Two crossbars tie the posts of a library bay together, one low and one high, both the same piece: 4,000 a year.

Take x from the middle of the bay, y rearward from the posts' front faces, and z from the crossbar's mid-height. The posts' inner faces are at x = ±435, with fastener heads standing 0.6 mm proud. Those faces are flat from y = 5 to 55. A 3 mm plate will close each end and take M6 screws along x, at (y, z) = (18, 0), (42, -22) and (42, 22). A fitter must reach their heads from behind.

The low crossbar also stops books sliding off the rear of the lowest shelf, whose top is at z = -15. It should rise at least 40 mm above that. Nothing may pass z = ±45. The bay's bracing squeezes the crossbar with up to 290 N. Indoor use.

A channel open to the rear gives the fitter access to the screws and shows books a smooth face. It is 80 mm high, so it rises 55 mm above the lowest shelf, and 50 mm deep, which just covers the flat of the posts' sides.

DC01 sheet of 1.2 mm is enough: the section is about 210 mm², so 290 N squeezes it with 1.4 MPa. The blank is laser-cut and needs only two folds, with an inside radius of 1.2 mm.

The length is 868.8 mm, which is the distance between the fastener heads. End plates set flush with the channel's ends then seat on those heads. The plates are welded in before powder coating.

CAD program (CadQuery, mm):

```python
"""Rail: the crossbar, drawn front face up. Its y is the brief's z; its z = 0 is the brief's y = 5, and its z points forward."""

import cadquery as cq

WIDTH = 950
TUBE_W, TUBE_D, TUBE_R = 40, 60, 5  # section of the posts
POST_X = (WIDTH - TUBE_W) / 2
INNER_X = POST_X - TUBE_W / 2
SHEET = 1.2  # thickness and inside bend radius
RAIL_H = 80
RAIL_D = TUBE_D - 2 * TUBE_R
NUT_HEAD = 0.6
RAIL_L = 2 * (INNER_X - NUT_HEAD)


def channel(length, width, depth):
    """Folded sheet along x, open downward, its outer face on z = 0."""
    base = cq.Workplane("XY", origin=(0, 0, -depth))
    outside = (
        base.box(length, width, depth, centered=(True, True, False))
        .edges("|X and >Z")
        .fillet(2 * SHEET)
    )
    inside = (
        base.box(length, width - 2 * SHEET, depth - SHEET, centered=(True, True, False))
        .edges("|X and >Z")
        .fillet(SHEET)
    )
    return outside.cut(inside)


result = channel(RAIL_L, RAIL_H, RAIL_D)
```
